Background: an automatic coupling rises under a trailer's drawbar eye. This pin enters the eye, centres it and then pulls the trailer.

Requirements, in mm from the floor of the block that the pin stands on:
- Eye: bore 40, ring 30 thick, resting on that floor. Enter it when it lies up to 12 off centre.
- Pull: 2,400 N, level, while the pin leans 26° back. The force passes through the ring's section, 15 above the floor and 30 from the pin's axis. The eye should not climb.
- Below the floor lie 10 of stainless block, reamed to suit the pin and countersunk at 90° to 19 at the floor, and an 8 plate with a 17.5 hole. The underside is free for a nut, but the pin can't be gripped from above without marking it.
- A lock bolt's end stands 13 from the axis, between heights 32 and 44.
- The eye turns on the pin outdoors, in grit.
- 60 a year.

A round pin lets the eye swivel, and its whole outside can be turned from bar. Stainless 420 resists rain and can be induction-hardened where the ring grinds on it.

The top is a cone from 33 mm diameter down to 6 mm at a height of 48. It enters the bore up to (40 - 6) / 2 = 17 mm off centre, and leaves room for the lock bolt's end. Below the belly the pin narrows to 23 mm at its foot. This undercut of 14.4° takes out over half of the 26° lean. The 11.6° that are left still drive the eye up the flank with about 2,400 x sin 11.6° = 480 N, and only a friction of over 0.2 holds that. A greased or wet eye can therefore climb 2 mm, until its ring, 30 high, meets the lock bolt at 32. There it still bears below the belly, and the bolt keeps it down. But the eye should not climb at all, so the pin as drawn misses this need. It must stay 23 mm wide up to a height of 13 and widen from there to 33 mm at 23. That undercut of 26.6° outdoes the lean, so the pull no longer drives the eye up. The ring then touches the flank at a height of about 22, still below the belly.

The line of pull crosses the pin's axis about 30 mm up. Its 2,157 N across the pin give 64 N m at the foot. On the 17 mm seat, of 482 mm³, that is about 130 MPa. A 1 mm fillet eases the corner.

An M16 stud takes the nut below. A 6 mm hexagon socket in its end holds the pin while the nut is turned.

The part in build123d (millimetres):

```python
"""Tow pin. Hardened and round, so that the eye of 40 bears on a curve and swivels; z = 0 lies on the block's floor"""

import math
from build123d import *

CATCH_FLOOR = 10
TOW_D = 33
TOW_H = 48
TOW_BELLY = (21, 24)
TOW_FOOT = 23
TOW_TIP = 6
TOW_SEAT = 17
TOW_ROOT_R = 1
TOW_THREAD = 16
TOW_STUD_L = 38
TOW_KEY, TOW_KEY_DEPTH, TOW_KEY_DRILL = 6, 6, (6.2, 8)  # a hexagon key in the stud's end holds the pin while its nut is turned


def turned_about(centre, point, angle):
    """A point (y, z), given from the centre, after a turn about +x."""
    c, s = math.cos(math.radians(angle)), math.sin(math.radians(angle))
    return centre[0] + point[0] * c - point[1] * s, centre[1] + point[0] * s + point[1] * c


def holes(places, d, depth=None):
    with Locations(*places):
        Hole(d / 2, depth)


def half_section(points):
    """The sketch of a round piece from its (diameter, z) corners."""
    with BuildSketch(Plane.XZ) as section:
        Polygon(*[(d / 2, z) for d, z in points], align=None)
    return section.sketch


TOW_CONE = [(TOW_D, TOW_BELLY[1]), (TOW_TIP, TOW_H)]
TOW_OUTSIDE = [(TOW_THREAD - 3, -TOW_STUD_L), (TOW_THREAD, 1.5 - TOW_STUD_L), (TOW_THREAD, -CATCH_FLOOR - 1), (TOW_SEAT - 0.04, 1 - CATCH_FLOOR),
               (TOW_SEAT - 0.04, 0), (TOW_FOOT, 0), (TOW_FOOT, 1.5), (TOW_D, TOW_BELLY[0]), *TOW_CONE]


def key_socket(size, top, depth):
    with Locations((0, 0, top)):
        add(Solid.extrude(Face(Wire.make_polygon([turned_about((0, 0), (size / math.sqrt(3), 0), 60 * k) for k in range(6)])), (0, 0, -depth)),
            mode=Mode.SUBTRACT)


with BuildPart() as pin:
    revolve(half_section([(0, -TOW_STUD_L), *TOW_OUTSIDE, (0, TOW_H)]), Axis.Z)
    fillet(pin.edges().filter_by(GeomType.CIRCLE).filter_by_position(Axis.Z, 0, 0).sort_by(SortBy.RADIUS)[0], TOW_ROOT_R)
    holes([(0, 0, -TOW_STUD_L)], *TOW_KEY_DRILL)
    key_socket(TOW_KEY, TOW_KEY_DEPTH - TOW_STUD_L, TOW_KEY_DEPTH)

result = pin.part
```
